Three leads leave a drone's controller pod through a 3 mm thick aluminium bulkhead, and this part must seal them to IP45 and take their pull. The opening is a slot 14 mm wide and 10 mm high with round ends, split along its long middle line between two shells that close on it. From the slot's centre, two supply leads of 3.5 mm lie 4 mm to each side and a 2 mm throttle lead lies in the middle. On the outer side there is a round recess, 24 mm across and 2.3 mm deep, before the end of the arm's tube. 1,200 are needed a year.

Because the opening is in two halves, the part can be laid in sideways and squeezed as the shells close. That suits a plain moulded silicone block, soft enough to close round the leads and against the shells' joint.

The waist is 3 mm long, to fill the bulkhead, and 15 × 11 mm, so it is squeezed by 0.5 mm on every side. A lip 1 mm thick on each face stands 1 mm past the opening and keeps the block from being pulled through. The outer lip, 16 × 12 mm, fits well inside the recess.

The three holes have the leads' own diameters, without play, so the squeeze closes them on the insulation. Between neighbouring holes 1.25 mm of silicone remains.

CAD program (FreeCAD, mm):

```python
"""Arm grommet."""

import FreeCAD as App
import Part
from FreeCAD import Vector

BULKHEAD_T = 3
BULKHEAD_HOLE = (14, 10)
GROMMET_LIP = 1
ARM_SQUEEZE = 0.5
SUPPLY_D = 3.5
THROTTLE_D = 2
WAY_PITCH = 4
GROMMET_WAYS = (-WAY_PITCH, WAY_PITCH, 0)  # in the arm: plus, minus, throttle


def slot(length, width, height, z):
    """An upright slot-shaped block, centred on the z axis, with its base at z."""
    r = width / 2
    x = length / 2 - r
    wire = Part.Wire([
        Part.LineSegment(Vector(-x, -r, z), Vector(x, -r, z)).toShape(),
        Part.Arc(Vector(x, -r, z), Vector(x + r, 0, z), Vector(x, r, z)).toShape(),
        Part.LineSegment(Vector(x, r, z), Vector(-x, r, z)).toShape(),
        Part.Arc(Vector(-x, r, z), Vector(-x - r, 0, z), Vector(-x, -r, z)).toShape(),
    ])
    return Part.Face(wire).extrude(Vector(0, 0, height))


def grommet(hole, wall, squeeze):
    """Lies in a slot in a wall, with a lip on each side."""
    body = slot(*[size + 2 * squeeze for size in hole], wall, 0)
    lips = [
        slot(*[size + 2 * GROMMET_LIP for size in hole], GROMMET_LIP, z)
        for z in (-GROMMET_LIP, wall)
    ]
    return body.multiFuse(lips).removeSplitter()


part = grommet(BULKHEAD_HOLE, BULKHEAD_T, ARM_SQUEEZE)
for x, d in zip(GROMMET_WAYS, (SUPPLY_D, SUPPLY_D, THROTTLE_D)):
    part = part.cut(
        Part.makeCylinder(d / 2, BULKHEAD_T + 4 * GROMMET_LIP, Vector(x, 0, -2 * GROMMET_LIP))
    )

result = part
Part.show(result)
```
